Battery units connect as one is lowered onto another. Design the insulating body of the lower half. Datum: its middle, z = 0 on top of a 3 mm metal wall.

- Wall: window 29 x 123 mm, 3.9 mm tapping screws from above at (±13, ±70), 1.5 mm gasket below, squeezed to 1.
- Contacts at y = ±20 (576 V) and 0 (earth): 9 mm seats pressed in from below, 7.6 mm spring fingers up to z = 19.5. No finger may reach them.
- Their pins are 6 mm. Those at ±20 have shrouds, 12 mm inside and 16 outside, down to z = 6.
- Signal contacts at (±4.5, ±38): 4.2 mm collars, pushed down in mating.
- Guide pins at y = ±50: 6 mm, noses 1.2 mm, up to 4 mm off.
- The upper half's well is 26.2 x 120.2 mm at its roof, z = 28. A rubber lip wipes this body's sides.

Sheltered outdoors; 250,000 a year.

The body must insulate 576 V, guide the plug and keep fingers out, in 250,000 copies a year. That calls for injection moulding, in flame-retardant PA6 with 30% glass.

- **Tower:** 26 x 120 mm at its foot and 27 mm high, with 2.2 mm walls and 1° draft. It is hollow from below, where the wires arrive. A 1.2 mm radius round the top leads it into the rubber lip.
- **Chimneys:** the middle is sunk to z = 3, and a tube of 11.6 mm stands round each of these contacts, thin enough to enter the pins' shrouds. Metal ends 27 - 19.5 = 7.5 mm below a 6.8 mm mouth, which passes the 6 mm pin but no finger.
- **Funnels:** 9.2 mm wide, they catch a guide pin (9.2 - 1.2) / 2 = 4 mm off.
- **Signal seats:** shoulders at z = 7 take the mating push.
- **Flange:** 44 x 158 mm, under the wall. Collars 1 mm high round the screws set the gasket's squeeze.

The part in build123d (millimetres):

```python
"""Socket body. The tower on top of the lower battery unit; z = 0 is the top of the metal wall."""

from build123d import *

SIDES = (-1, 1)
DOWN = (0, 0, -1)
RIGHT = (1, 0, 0)
WIDTH = 585
WALL = 3
SEAM = 1
MOULD_R = 0.6
TOWER_W, TOWER_L, TOWER_R, TOWER_H, BODY_WALL = 26, 120, 6, 27, 2.2
FLANGE_W = 44
FLANGE_L = 158
FLANGE_T = 2.5
WINDOW_PLAY = 1.5
TROUGH_W, TROUGH_L, TROUGH_Z = 20.5, 59, 3  # the tower's sunk middle, where a chimney stands round each socket
CHIMNEY_D = 11.6
CHIMNEY_MOUTH = 6.8
RETURN_Y, EARTH_Y, SERIES_Y = -20, 0, 20
POWER_SPOTS = [(0, y) for y in (RETURN_Y, EARTH_Y, SERIES_Y)]
SIGNAL_SPOTS = [(x * 4.5, y * 38) for y in SIDES for x in SIDES]  # data pair in front, interlock pair behind
GUIDE_SPOTS = [(0, y * 50) for y in SIDES]
FLANGE_SCREWS = [(x * 13, y * 70) for x in SIDES for y in SIDES]
FINGER_D = 7.6
PIN_SEAT_D = 9
PIN_SEAT_L = 8
PIN_COLLAR_H = 4
SIGNAL_COLLAR_D = 4.2
FINGER_ROOM = 0.45
FUNNEL_D = 9.2
SOLDER_D = 2.4
SOLDER_L = 5
MOUTH_Z = 19.5
FINE_MOUTH_Z = 25
FINE_SLIT_L = 14
FINE_ROOT_Z = FINE_MOUTH_Z - FINE_SLIT_L
SOCKET_TAIL, SOCKET_CUP, SOCKET_SIGNAL = -15, 0, 7  # the ends of the power and signal sockets, and the shoulder of the latter, from the top of the metal wall


def level(z):
    return Plane.XY.offset(z)


def under(z):
    """The plane at height z that looks down; x is kept, y is turned round."""
    return Plane((0, 0, z), x_dir=RIGHT, z_dir=DOWN)


def rounds(d, *spots):
    with BuildSketch(mode=Mode.PRIVATE) as sketch:
        with Locations(*spots or [(0, 0)]):
            Circle(d / 2)
    return sketch.sketch


def pads(w, h, r, *spots):
    with BuildSketch(mode=Mode.PRIVATE) as sketch:
        with Locations(*spots or [(0, 0)]):
            RectangleRounded(w, h, r) if r else Rectangle(w, h)
    return sketch.sketch


def outline(*corners):
    """A polygon through (x, y), or (x, y, radius) where the corner is round."""
    if sum(a[0] * b[1] - b[0] * a[1] for a, b in zip(corners, (*corners[1:], corners[0]))) < 0:
        corners = corners[::-1]
    with BuildSketch(mode=Mode.PRIVATE) as sketch:
        Polygon(*[corner[:2] for corner in corners], align=None)
        for x, y, radius in (corner for corner in corners if len(corner) == 3):
            fillet(sketch.vertices().sort_by_distance((x, y, 0))[0], radius)
    return sketch.sketch


def boss(plane, sketch, height, draft=0, tip=0, mode=Mode.ADD):
    """Extrudes the sketch from the plane, narrowing by the draft angle, with a radius round its tip."""
    with BuildPart(mode=Mode.PRIVATE) as feature:
        extrude(sketch, amount=height, taper=draft)
        if tip:
            fillet(feature.edges().group_by(Axis.Z, tol_digits=3)[-1], tip)
    add(plane.location * feature.part, mode=mode)


def pocket(plane, sketch, depth, draft=0, tip=0):
    boss(plane, sketch, depth, draft, tip, Mode.SUBTRACT)


def across(plane, sketch, width, mode=Mode.ADD):
    """Extrudes the sketch evenly to both sides of the plane."""
    boss(plane.offset(-width / 2), sketch, width, mode=mode)


def pierce(plane, sketch):
    across(plane, sketch, 2 * WIDTH, Mode.SUBTRACT)


def turned(*profile, spots=((0, 0),), mode=Mode.ADD):
    """Revolves a profile of (diameter, z), or (diameter, z, radius), about an upright axis at each spot."""
    with BuildPart(mode=Mode.PRIVATE) as feature:
        revolve(Plane.XZ * outline(*[(d / 2, *rest) for d, *rest in profile]), Axis.Z)
    add([Pos(*spot) * feature.part for spot in spots], mode=mode)


def inside_corners(casting):
    """The sharp hollow edges where ribs, bosses and walls meet, without the rings at seats and in holes."""
    sides = {}
    for face in casting.faces():
        for edge in face.edges():
            sides.setdefault(edge, []).append(face.normal_at(edge @ 0.5))
    return [edge for edge, normals in sides.items() if not edge.is_closed and normals[0].cross(normals[-1]).dot(edge % 0.5) < -0.4]


def boss_roots(moulding, *heights):
    """The rings where round bosses stand on walls at these heights."""
    return [edge for edge in moulding.edges() if edge.is_closed and any(abs(edge.center().Z - z) < 0.01 for z in heights)]


def connector_window(margin=WINDOW_PLAY):
    return pads(TOWER_W + 2 * margin, TOWER_L + 2 * margin, TOWER_R + margin)


def connector_flange(face, width, length, collar_d, collar_h, screws):
    """The flange under the metal wall; the plane is its gasket face and looks down into the unit."""
    boss(face, pads(width, length, 6), FLANGE_T, 1)
    boss(face, rounds(8.4, *screws), 12, 1)
    boss(face.reverse(), rounds(collar_d, *screws), collar_h, 3)
    pocket(face.offset(-SEAM), rounds(3.3, *screws), 11.2, 0.5, MOULD_R)  # blind pilots for tapping screws


face, roof, floor = -WALL - SEAM, TOWER_H - BODY_WALL, TROUGH_Z - BODY_WALL
seat, cup_hole = SOCKET_TAIL + PIN_COLLAR_H, SOLDER_D + 0.1
chimney = [(FINGER_D + 2 * FINGER_ROOM, MOUTH_Z + 0.5), (CHIMNEY_MOUTH - 0.2, MOUTH_Z + 0.5), (CHIMNEY_MOUTH, TOWER_H - 0.5), (CHIMNEY_MOUTH + 1, TOWER_H), (0, TOWER_H)]
with BuildPart() as body:
    connector_flange(under(face), FLANGE_W, FLANGE_L, 7, SEAM, FLANGE_SCREWS)
    boss(level(face), connector_window(0), TOWER_H - face, 1, 1.2)
    with BuildPart(mode=Mode.SUBTRACT):
        boss(level(face - FLANGE_T), connector_window(-BODY_WALL), roof - face + FLANGE_T, 1)
        pocket(level(floor), pads(2 * TOWER_W, TROUGH_L + 2 * BODY_WALL - 1, 0), TOWER_H, -1)
    pocket(under(TOWER_H), pads(TROUGH_W, TROUGH_L, 2), TOWER_H - TROUGH_Z, 1, MOULD_R)
    boss(level(TROUGH_Z), rounds(CHIMNEY_D, *POWER_SPOTS), TOWER_H - TROUGH_Z, 0.5, MOULD_R)
    boss(under(floor), rounds(PIN_SEAT_D + 4.2, *POWER_SPOTS), floor - seat, 0.5)
    boss(under(roof), rounds(SIGNAL_COLLAR_D + 3, *SIGNAL_SPOTS), roof - SOCKET_CUP - SOLDER_L, 0.5)
    boss(under(roof), rounds(10, *GUIDE_SPOTS), roof + 1.5, 0.5)
    fillet(inside_corners(body) + boss_roots(body, roof, floor, TROUGH_Z, face, face - FLANGE_T), MOULD_R)
    turned((0, seat), (PIN_SEAT_D + 0.6, seat), (PIN_SEAT_D, seat + 1.5), (PIN_SEAT_D, seat + PIN_SEAT_L), *chimney, spots=POWER_SPOTS, mode=Mode.SUBTRACT)
    turned((0, SOCKET_SIGNAL), (SIGNAL_COLLAR_D, SOCKET_SIGNAL), (SIGNAL_COLLAR_D, FINE_ROOT_Z), (SIGNAL_COLLAR_D + 0.3, TOWER_H), (0, TOWER_H), spots=SIGNAL_SPOTS, mode=Mode.SUBTRACT)
    pierce(Plane.XY, rounds(cup_hole, *SIGNAL_SPOTS))
    turned((0, 0.5), (6.15, 0.5, MOULD_R), (6.6, TOWER_H - 1.2), (FUNNEL_D, TOWER_H), (0, TOWER_H), spots=GUIDE_SPOTS, mode=Mode.SUBTRACT)

result = body.part
```
